A trolley under a roof beam is stopped at each end of its track by a hydraulic buffer. This part is the upright face that holds the buffer. Heights are measured down from the underside of the horizontal mounting plate above it, which is 170 mm wide.

- Buffer axis 345 mm down, on the centre line. Its 65 mm body passes through; its 105 mm square flange bears on the front, with four M10 bolts on an 80 mm square.
- Buffer force: 7.5 kN, straight back.
- Two ribs stand behind the face, 8 mm thick, 140 mm between centres, 400 mm high.
- A reflector is screwed to the front of one stop in two: two M6 screws, 80 mm apart, 225 mm down. All stops should be alike.
- Dry, indoors. 24 a year.

The buffer's push has to cross from its bolts to the ribs, so this is a plate in bending. The bolts lie 30 mm inside the ribs: 3.75 kN x 30 mm = 113 N m. Counting only the 39 mm of plate left beside the body's hole within the flange's height, 15 mm of S235 sees 77 MPa.

I cut it by laser, 170 x 415 mm, as wide as the mounting plate and reaching 17.5 mm below the buffer's flange. The 66 mm hole leaves the body 1 mm of play, and the four bolt holes are 11 mm. The two M6 reflector holes are tapped straight into the plate, so no nuts are needed behind. Every stop gets them, which keeps it to one part.

The model, in build123d:

```python
"""End stop.

The origin is the middle of the back face, with y up and the front at z = 15. The mounting plate's underside lies at y = 207.5.
FLANGE_Z, TRACTOR_Z and REFLECTOR_Z count up from a level 865 below that underside.
"""

import math
from build123d import *

SIDES = (-1, 1)
Z = Vector(0, 0, 1)
UP = (Align.CENTER, Align.CENTER, Align.MIN)
PITCH = {3: 0.5, 4: 0.7, 6: 1.0, 8: 1.25, 10: 1.5, 12: 1.75, 16: 2.0}  # metric coarse threads
CLEAR = {3: 3.4, 4: 4.5, 6: 6.6, 8: 9, 10: 11, 12: 13, 16: 17.5}  # their clearance holes


def square(side):
    return [(u * side / 2, v * side / 2) for u in SIDES for v in SIDES]


def tapped(at, along, m, depth, blind=False):
    """A thread M m, depth long; a blind one is drilled three pitches deeper."""
    return dict(at=tuple(at), along=tuple(along), d=m, depth=depth, tap=m, blind=blind)


def drill(holes):
    """Cuts these holes into the part that is being built."""
    for h in holes:
        with Locations(Plane(h["at"], z_dir=h["along"])):
            Cylinder(h["d"] / 2, h["depth"], align=UP, mode=Mode.SUBTRACT)
        if h.get("blind"):
            core, deep = (h["tap"] - PITCH[h["tap"]]) / 2, h["depth"] + 3 * PITCH[h["tap"]]
            with Locations(Plane(h["at"], z_dir=h["along"])):
                Cylinder(core, deep, align=UP, mode=Mode.SUBTRACT)
            with Locations(Plane(h["at"], z_dir=h["along"]).offset(deep)):
                Cone(core, 0, core * math.tan(math.radians(31)), align=UP, mode=Mode.SUBTRACT)


FLANGE_Z = 880
STOP_PLATE = (170, 290, 15)
STOP_FACE = (170, 415, 15)
BUFFER_BODY = (65, 280, 50)
BUFFER_BOLTS = 80
REFLECTOR_Z = 640
REFLECTOR_SCREWS = 40
STOP_FACE_Z = FLANGE_Z - STOP_PLATE[2] - STOP_FACE[1] / 2
STOP_HOLES = [tapped((s * REFLECTOR_SCREWS, REFLECTOR_Z - STOP_FACE_Z, STOP_FACE[2]), -Z, 6, STOP_FACE[2]) for s in SIDES]
HEAD = (640, 180, 100)
TRACTOR_Z = 470


def plate(size, radius, holes=(), cut=()):
    """A rectangle from the laser, with drilled holes and cut ones (x, y, diameter)."""
    with BuildPart() as piece:
        with BuildSketch():
            RectangleRounded(size[0], size[1], radius)
            for x, y, d in cut:
                with Locations((x, y)):
                    Circle(d / 2, mode=Mode.SUBTRACT)
        extrude(amount=size[2])
        drill(holes)
    return piece.part


axis = TRACTOR_Z + HEAD[2] / 2 - STOP_FACE_Z

result = plate(STOP_FACE, 2, STOP_HOLES, [(0, axis, BUFFER_BODY[0] + 1)] + [(u, axis + v, CLEAR[10]) for u, v in square(BUFFER_BOLTS)])
```
